A householder will tighten this nut by hand, without tools, under a toilet tank. It clamps a fill valve's shank to the floor by squeezing a rubber washer inside the tank.

The datum is the underside of the floor. The shank has a 15/16-14 male thread, 23.7 mm over the crests with 1.814 mm pitch, and projects at least 26.5 mm. The floor's hole is up to 32 mm across. A supply coupling 30 mm across screws on afterwards and needs the last 17 mm of the shank, so leave that cylinder clear. Around it there is room out to 30 mm radius.

Expect about 0.4 kN of clamping force, held for years in damp air with occasional drips. We need 300,000 a year, and tooling should stay simple.

Acetal holds the clamping load and does not corrode. The nut is injection moulded with five shallow thread turns and pushed off its core while warm, which saves an unscrewing mould. The grooves are about 0.6 mm deep, roughly 5% of the thread's radius. The price is engagement of only about 0.4 mm a side; I estimate stripping at 4 kN, to be tested against the 0.4 kN load.

The 39 mm flange leaves 3.5 mm of bearing all round a 32 mm hole. Four wings, 43 mm across their tips, give fingers a grip. They reach 14 mm down, but their inner edges slope outward to let the 30 mm coupling pass between them. The coupling's space starts 9.5 mm down, with a radius of 15 mm. The slope starts at 13.5 mm radius, 6 mm below the floor, which leaves 0.25 mm clear; if it started 7 mm down, the edges would stand 0.07 mm inside that space. The hub itself stops at 9 mm. Wings 3 mm thick avoid heavy lumps that would sink as they cool.

The part in FreeCAD (millimetres):

```python
"""Lock nut. Moulded with its thread; its bearing face is z = 0."""

from math import cos, radians, sin, tan

import FreeCAD as App
import Part
from FreeCAD import Vector

DRAFT = 1
PLAY = 0.2
PITCH_R = 11.26
PITCH = 25.4 / 14
NUT_R, NUT_HUB_R, NUT_H, NUT_FLANGE_T, NUT_Z = 19.5, 14.5, 9, 2.5, 26.5
NUT_BORE_R, NUT_ROOT_R, NUT_THREAD_Z = 11.4, 12, 9 * PITCH - NUT_Z
WINGS, WING_R, WING_H, WING_T, WING_ANGLE = 4, 21.5, 14, 3, -24
FLANGE_FILLET = 0.8

ORIGIN = Vector(0, 0, 0)
Z_AXIS = Vector(0, 0, 1)


def polyline(points):
    """Wire through (radius, z) points in the XZ plane."""
    return Part.makePolygon([Vector(r, 0, z) for r, z in points])


def thread_groove(inner, outer, pitch_r, opens):
    """One right-hand turn of a 60 degree groove that starts on +Y at z = 0, and opens outward (1) or inward (-1)."""
    a, b = (PITCH / 4 + opens * (r - pitch_r) * tan(radians(30)) for r in (inner, outer))
    path = Part.Wire(Part.makeHelix(PITCH, PITCH, inner).Edges)
    profile = polyline([(inner, -a), (outer, -b), (outer, b), (inner, a), (inner, -a)])
    return path.makePipeShell([profile], True, True).rotated(ORIGIN, Z_AXIS, 90)


mouth = NUT_ROOT_R + 0.25
rim = polyline([(mouth, 0), (NUT_R, 0), (NUT_R, -NUT_FLANGE_T + FLANGE_FILLET)])
fillet = Part.Arc(
    Vector(NUT_R, 0, -NUT_FLANGE_T + FLANGE_FILLET),
    Vector(
        NUT_R - FLANGE_FILLET * (1 - cos(radians(45))),
        0,
        -NUT_FLANGE_T + FLANGE_FILLET * (1 - sin(radians(45))),
    ),
    Vector(NUT_R - FLANGE_FILLET, 0, -NUT_FLANGE_T),
).toShape()
hub = polyline([
    (NUT_R - FLANGE_FILLET, -NUT_FLANGE_T),
    (NUT_HUB_R + 0.2, -NUT_FLANGE_T),
    (NUT_HUB_R, -NUT_H),
    (NUT_BORE_R, -NUT_H),
    (NUT_BORE_R + 0.1, -0.6),
    (mouth, 0),
])
nut = Part.Face(Part.Wire(rim.Edges + [fillet] + hub.Edges)).revolve(ORIGIN, Z_AXIS, 360)

wing_envelope = Part.Face(polyline([
    (NUT_HUB_R - 1, 0),
    (25, 0),
    (25, -WING_H),
    (NUT_R - 2, -WING_H),
    (NUT_HUB_R - 1, -NUT_H + 3),
    (NUT_HUB_R - 1, 0),
])).revolve(ORIGIN, Z_AXIS, 360)

# Drafted blade with a half-round tip; its inner end lies within the hub
root_x = NUT_HUB_R - 2
tip_x = WING_R - WING_T / 2
top = WING_T / 2
bottom = top - WING_H * tan(radians(DRAFT))
blade = Part.Face(Part.makePolygon([
    Vector(root_x, -top, 0),
    Vector(root_x, top, 0),
    Vector(root_x, bottom, -WING_H),
    Vector(root_x, -bottom, -WING_H),
    Vector(root_x, -top, 0),
])).extrude(Vector(tip_x - root_x, 0, 0))
tip_base = Vector(tip_x, 0, -WING_H)
tip = Part.makeCone(bottom, top, WING_H, tip_base, Z_AXIS, 180).rotated(tip_base, Z_AXIS, -90)
wing = blade.fuse(tip).common(wing_envelope)
wings = [wing.rotated(ORIGIN, Z_AXIS, WING_ANGLE + k * 360 / WINGS) for k in range(WINGS)]
nut = nut.multiFuse(wings).removeSplitter()

# Five turns, shallow enough to strip off the core while warm, in place of an unscrewing core
groove = thread_groove(NUT_BORE_R - 0.1, NUT_ROOT_R, PITCH_R + PLAY, -1)
thread = [groove.translated(Vector(0, 0, NUT_THREAD_Z + (k - 0.5) * PITCH)) for k in range(7)]

result = max(nut.cut(thread).Solids, key=lambda solid: solid.Volume)
Part.show(result)
```
